- Wipes hard floors behind a robot vacuum, and is washed and used again.
- Datum: robot centre on the floor; y forward.
- Carrier: a flat plate 4 mm above the floor, a segment of a circle with radius 159.5, front edge at y = -67, front corners 18 mm. The cloth should cover its edges, and press on the floor all over.
- Held by three hook tapes, 110 × 16 mm, at (±55.5, -77) and (0, -118).
- Water: about 2 ml a minute in all, from four points at (±22, -134) and (±82, -116).
- A sewn binding will add 1.5 mm outside the edge.
- Room: the tyres end at y = -34; nothing may reach beyond a radius of 175.
- Dragged at 0.3 m/s, forward for the most part.
- 30,000 a year with the robots.

Microfibre takes up water, spreads it sideways from the four feed points and survives washing. It comes as sheet, so a steel-rule die cuts the outline in one stroke.

The pile is 4.5 mm thick under a plate at 4 mm. That squeezes it by 0.5 mm wherever the plate covers it, so the middle wipes too.

The outline follows the plate, but larger: radius 166.5 and a front edge at y = -61.5. It stands 7 mm out at the rear and 5.5 mm in front, so soft cloth meets furniture and thresholds before the hard plate does. With its binding it ends at a radius of 168, and the tyres stay 26 mm away.

The front corners have a radius of 23.5 mm. A sharp corner would fold under when the robot turns, and a binding is hard to sew round it. Across these corners the cloth is 277 mm wide.

The part in build123d (millimetres):

```python
"""Mop cloth."""

from build123d import *

CLOTH_R = 168
CLOTH_FRONT = -60
CLOTH_CORNER = 25
CLOTH_T = 4.5


def mop_outline(inset=0, radius=CLOTH_R, front=CLOTH_FRONT, corner=CLOTH_CORNER):
    """A segment of a circle with two round corners."""
    with BuildSketch() as segment:
        Circle(radius - inset)
        with Locations((0, front - inset)):
            Rectangle(400, 200, align=(Align.CENTER, Align.MAX), mode=Mode.INTERSECT)
        fillet(segment.vertices().group_by(Axis.Y)[-1], corner - inset)
    return segment.sketch


with BuildPart() as cloth:
    extrude(mop_outline(1.5), CLOTH_T)

result = cloth.part
```
